At the middle joint of a prosthetic finger, the outer segment's two cheeks, 12.9 mm apart inside, carry a ground 2.97 mm axle that turns in the inner segment. That segment ends in two aluminium ears, each from 5.05 to 6.3 mm off the middle plane, with 4 mm bores; one ear is opened to 4.7 mm for its outer 0.4 mm. Between the ears sits a loose plastic lid with a 4.1 mm hole, which must be held as well. This part is the bearing for all of it, unlubricated, over a swing of 104 degrees. In a clenched fist each ear carries about 80 N. Yearly need: 800.

Two short bushes would carry the axle, but leave the lid loose. One long bush, pushed through both ears and the lid, does both jobs, so I turn it from acetal in one piece 12.8 mm long.

It is 4.03 mm across, which presses into the ears and slips through the lid. A 4.6 mm flange seats in the opened ear and sets its position. Both ends stand 0.05 mm off the cheeks, so the outer segment shuts it in and nothing else has to retain it. The bore is reamed to 3.03 mm and closes to about 3.00 in the ears.

The load is the weak point: in the opened ear 80 N bears on 3 x 0.85 mm, or 31 MPa, about half of what makes acetal yield. It comes only at peak torque, but wear here is to be tested.

The model, in OpenSCAD:

```openscad
// Middle bush. It runs through both ears and pins the slide lid; the fork's cheeks shut it in.
//
// Origin on the axle's axis at the flange's seat, 5.9 mm off the finger's middle plane; z points toward the other ear.

$fn = 96;

PRESS = 0.03;
BUSH_D = 4;
BUSH_FLANGE_D = 4.6;
BUSH_SEAT_Y = 5.9;
BUSH_BORE = 3.03;  // a bore closes by 0.03 when its bush is pressed in
SIDE_PLAY = 0.05;
FORK_IN = 6.45;

// Revolves a closed profile of [diameter, z] about z.
module turned(profile) {
    rotate_extrude()
        polygon([for (p = profile) [p[0] / 2, p[1]]]);
}

// It is pressed in up to its flange, which fills the room up to the cheek.
module bush(cheek, length, bore) {
    d = BUSH_D + PRESS;
    flange = cheek - SIDE_PLAY - BUSH_SEAT_Y;
    edge = min(flange / 3, 0.5);

    turned([
        [bore, length],
        [d - 0.3, length],
        [d, length - 0.4],
        [d, 0],
        [BUSH_FLANGE_D, 0],
        [BUSH_FLANGE_D, edge - flange],
        [BUSH_FLANGE_D - 2 * edge, -flange],
        [bore, -flange]
    ]);
}

bush(FORK_IN, BUSH_SEAT_Y + FORK_IN - SIDE_PLAY, BUSH_BORE);
```
